A painted plastic collar plate is screwed to the flat chest of an indoor robot and stands 1.5 mm off it; the gap needs a soft, dark edge that hides small errors of both faces. From the middle of the collar's widest line, its outline reaches 123 mm to each side, 80 down and 93 up, as an ellipse above and slightly fuller below. The neck passes through the collar and leaves its upper edge open over about 98 mm. Two screw bosses, about 6 mm thick, reach the chest at 98 mm to each side on that line. There is no load beyond the collar's own seat, and 500 are needed a year.

Two painted faces that never match exactly want something soft between them. EPDM sheet keeps its colour and spring indoors, and a flat ring can be cut from it in one stroke. The sheet is 1.5 mm thick, the height of the gap, so the bosses take the screws' pull and the rubber isn't crushed.

The outline stands 3 mm outside the collar. That shows as an even black rim and hides a small error in the collar's place. The inner edge lies 7 mm inside the collar's outline, which leaves a band 10 mm wide, enough to stick down by hand without it twisting. It also clears the bosses: the band's inner edge is 116 mm out on their line, and they end at about 101.

At the top the band is cut by the neck's opening, so the gasket is an open C.

CAD program (build123d, mm):

```python
"""Yoke gasket. The black rim round the yoke, which is the collar plate.
The origin lies on the chest, 14 mm above the middle of the collar's widest line; +y runs up the chest, +z out of it."""

import math
from build123d import *

YOKE_HALF = 123
YOKE_DOWN = 80
YOKE_UP = 93
YOKE_MID = -14
GASKET_T = 1.5
GASKET_RIM = 3
YOKE_FULL = (2.25, 2)
NECKLINE = [(0, -21), (15, -19), (28, -13), (40, -5), (50, 6), (60, 19), (66, 34), (61, 45), (51, 53), (48, 63), (49, 77), (49, 95)]


def sin(angle):
    return math.sin(math.radians(angle))


def cos(angle):
    return math.cos(math.radians(angle))


def oval_point(half, down, up, full_down, full_up, angle):
    """A point of an oval: fullness 2 is an ellipse, 3 is nearer a rounded box."""
    high, full = (up, full_up) if sin(angle) > 0 else (down, full_down)
    r = (abs(cos(angle)) ** full + abs(sin(angle)) ** full) ** (-1 / full)
    return half * r * cos(angle), high * r * sin(angle)


def oval(plane, *sizes, start=255):
    points = [plane.from_local_coords(oval_point(*sizes, start + 15 * k)) for k in range(24)]
    return Face(Wire([Edge.make_spline(points, periodic=True, parameters=list(range(25)))]))


def yoke_oval(grow, z=0):
    return oval(Plane((0, YOKE_MID, z)), YOKE_HALF + grow, YOKE_DOWN + grow, YOKE_UP + grow, *YOKE_FULL)


def neckline():
    edge = Edge.make_spline([(-x, y) for x, y in NECKLINE[:0:-1]] + NECKLINE)
    return Face(Wire([edge, Edge.make_line(edge @ 1, edge @ 0)]))


with BuildPart() as gasket:
    with BuildSketch():
        add(yoke_oval(GASKET_RIM))
        add([yoke_oval(-7), neckline()], mode=Mode.SUBTRACT)
    extrude(amount=GASKET_T)

result = gasket.part
```
